In a heavy robot arm, a shoulder reducer moves the forearm through this part and a long link. Datum: the shoulder axis, with x measured along it from the robot's middle.

- Reducer output: 250 across, face at x = 213, twelve M16 on a 200 circle, one 10 mm pin at radius 100.
- Link: pin of 40 at radius 260; its eye and spacer end at x = 100, and the pin's nut side lies at x = 150.
- A spherical roller bearing, 50 x 90 x 28, in the lower arm's wall from x = 78 to 106, must be carried here; it takes the link's whole force.
- Room: near the axis the arm's wall ends at x = 105; the turret's cheek begins at x = 220.
- Peak torque 11,000 N m. The link pulls 42 kN square to the radius, and 85 kN at 30° to it.
- Needs a reference for zeroing the joint.
- 400 a year.

Hub, lever and spigot have to be one stiff piece, so it is sand cast in ductile iron, then machined from the reducer's seat.

The hub has a 250 pilot, 5 deep, and M16 threads 31 deep. Around it a 16 thick web and an outer rim fill the gap to the cheek; the web is still to be tested at peak load.

The lever tapers to the pin's boss, which is 50 long. The link pulls 53 beside the lever's middle. By the boss the section is about 130 by 35. At 85 kN the lengthwise 73 kN bends it sideways with 3.9 kN m; with torsion that makes about 200 MPa, against a yield of 300 at this thickness.

The spigot is 50.02 across for a tight inner ring. Its shoulder at x = 106 is 58 across. The bearing's centre is 14 from that shoulder: 85 kN × 14 mm gives about 97 MPa. If the corner between spigot and shoulder were sharp, a crack could start there. So it has a radius of 1 mm, which the bearing's chamfer clears; the corner then sees about 2.3 times as much, some 220 MPa, still under the yield. As the load comes and goes, that is a swing of 110 either side of a mean of 110. Turned iron of this size stands about 170 either side of zero, and with that mean and a strength of 450 it stands 170 × (1 − 110/450), or about 128. That leaves little in hand, so the corner is to be tested with the web, under repeated load.

A lug on the rim has a reamed 8 mm hole for the zeroing gauge.

The part in CadQuery (millimetres):

```python
"""Crank."""

import cadquery as cq


class Bearing:
    def __init__(self, bore, outside, width, cone=None, cup=None):
        self.bore, self.outside, self.width, self.cone, self.cup = bore, outside, width, cone, cup

    @property
    def journal(self):
        """The shaft grips the inner ring: m6."""
        return self.bore + 0.02


CRANK_RADIUS, LINK_X = 260, 75  # the longest crank that clears the turret's bowl
LEAD_IN = 0.8
DRAFT = 1.5
DOWEL_D = 10
DOWEL_DEPTH = 10.2
LINK_BEARING = Bearing(40, 68, 19, 19, 14.5)  # ISO 355: 32008
CRANK_BEARING = Bearing(50, 90, 28)

DRUM_RADIUS = 188
OUTPUT_D = 250
OUTPUT_FACE = 213
OUTPUT_PCD = 200
CRANK_LUG_ANGLE = 28
CRANK_LUG_RADIUS = 212
CRANK_INSIDE = 111
CRANK_OUTSIDE = 218
LEVER_WIDTH = 50
EYE_WIDTH = 42
SHIM = 4
CRANK_BOSS = LINK_X + EYE_WIDTH / 2 + SHIM
SPIGOT_SHOULDER, SPIGOT_END, SPIGOT_BOSS = 106, 77, 29  # its bearing takes the link's whole force; the boss stays clear of that bearing's seal
SPIGOT_FILLET = 1  # a crack could start in a sharp corner; the bearing's chamfer clears this radius
CRANK_LUGS = [(CRANK_LUG_ANGLE, CRANK_LUG_RADIUS), (150, 202)]  # angle, radius; the first is the zeroing lug


def outline(points):
    """A closed line through (u, v) corners; a third number rounds that corner."""
    sketch = cq.Sketch().polygon([p[:2] for p in points + points[:1]])
    for u, v, r in [p for p in points if len(p) > 2]:
        sketch = sketch.reset().vertices(cq.selectors.NearestToPointSelector((u, v, 0))).fillet(r)
    return sketch.reset()


def turned(profile, y=0):
    """An (x, radius) profile turned about the line along x at y."""
    return (
        cq.Workplane("XY", origin=(0, y, 0))
        .placeSketch(outline(profile))
        .revolve(360, (0, 0, 0), (1, 0, 0))
    )


def drilled(d, depth, core, deep, point=0.36):
    """A finished hole down from the origin, with the core drill's deeper hole and point below it."""
    return (
        cq.Workplane("XZ")
        .polyline([(0, 0.5), (d / 2, 0.5), (d / 2, -depth), (core / 2, -depth), (core / 2, -deep), (0, -deep - point * core / 2)])
        .close()
        .revolve(360, (0, 0, 0), (0, 1, 0))
    )


# drum, with a hub for the output flange
crank = turned([
    (CRANK_INSIDE, 0), (CRANK_INSIDE, DRUM_RADIUS),
    (CRANK_OUTSIDE - 1, DRUM_RADIUS - 2.4), (CRANK_OUTSIDE - 1, 175),
    (CRANK_INSIDE + 16, 172, 8), (CRANK_INSIDE + 16, 137, 8),
    (CRANK_OUTSIDE, 134), (CRANK_OUTSIDE, 76),
    (CRANK_INSIDE + 22, 72, 10), (CRANK_INSIDE + 22, 0),
])

# lever and the boss at its end
lever = (
    cq.Workplane("YZ", origin=(CRANK_INSIDE, 0, 0))
    .placeSketch(outline([(110, -130), (CRANK_RADIUS + 82, 0, 38), (110, 130)]))
    .extrude(CRANK_BOSS + LEVER_WIDTH - 4 - CRANK_INSIDE, taper=DRAFT)
    .cut(cq.Workplane("YZ", origin=(100, 0, 0)).circle(180).extrude(100))
)
boss = turned([
    (CRANK_BOSS, 0), (CRANK_BOSS, 33), (CRANK_INSIDE, 34),
    (CRANK_BOSS + LEVER_WIDTH, 32), (CRANK_BOSS + LEVER_WIDTH, 0),
], CRANK_RADIUS)
crank = crank.union(lever).union(boss)

# spigot
journal = CRANK_BEARING.journal / 2
crank = crank.union(turned([
    (SPIGOT_END, 0), (SPIGOT_END, journal - LEAD_IN), (SPIGOT_END + LEAD_IN, journal),
    (SPIGOT_SHOULDER, journal, SPIGOT_FILLET), (SPIGOT_SHOULDER, SPIGOT_BOSS - 0.1),
    (CRANK_INSIDE, SPIGOT_BOSS), (CRANK_INSIDE, 0),
]))

# lugs
for turn, top in CRANK_LUGS:
    lug = (
        cq.Workplane("YZ", origin=(CRANK_OUTSIDE - 6, 0, 0))
        .placeSketch(outline([(-34, 178), (34, 178), (14, top, 5), (-14, top, 5)]))
        .extrude(165 - (CRANK_OUTSIDE - 6))
        .faces("<X").edges().fillet(3)
    )
    crank = crank.union(lug.rotate((0, 0, 0), (1, 0, 0), turn))

# pilot for the output flange
crank = crank.cut(turned([
    (CRANK_OUTSIDE + 0.5, 0), (CRANK_OUTSIDE + 0.5, OUTPUT_D / 2 + LEAD_IN),
    (CRANK_OUTSIDE, OUTPUT_D / 2 + LEAD_IN), (CRANK_OUTSIDE - LEAD_IN, OUTPUT_D / 2),
    (OUTPUT_FACE, OUTPUT_D / 2), (OUTPUT_FACE, 0),
]))

# bore for the crank pin
pin = LINK_BEARING.bore / 2
crank = crank.cut(turned([
    (CRANK_BOSS - 0.5, 0), (CRANK_BOSS - 0.5, pin + LEAD_IN),
    (CRANK_BOSS, pin + LEAD_IN), (CRANK_BOSS + LEAD_IN, pin),
    (CRANK_BOSS + LEVER_WIDTH + 1, pin), (CRANK_BOSS + LEVER_WIDTH + 1, 0),
], CRANK_RADIUS))

# M16 taps and a dowel in the output face
tap = drilled(16, 31, 14, 35).val()
dowel = drilled(DOWEL_D, DOWEL_DEPTH, DOWEL_D - 0.3, DOWEL_DEPTH + 1).val()
output = cq.Workplane("YZ", origin=(OUTPUT_FACE, 0, 0))
crank = crank.cut(output.polarArray(OUTPUT_PCD / 2, 15, 360, 12).eachpoint(lambda loc: tap.moved(loc), True))
crank = crank.cut(output.pushPoints([(OUTPUT_PCD / 2, 0)]).eachpoint(lambda loc: dowel.moved(loc), True))

# tooling holes through the drum's floor
crank = crank.cut(
    cq.Workplane("YZ", origin=(CRANK_INSIDE, 0, 0))
    .polarArray(308 / 2, 45, 360, 4)
    .circle(7 / 2)
    .extrude(20)
)

# gauge hole in the zeroing lug; slanted holes take a drill of 118 degrees
crank = crank.cut(
    drilled(8, 10, 7.7, 11, point=0.6)
    .translate((CRANK_OUTSIDE - 20, 0, CRANK_LUG_RADIUS))
    .rotate((0, 0, 0), (1, 0, 0), CRANK_LUG_ANGLE)
)

result = crank
```
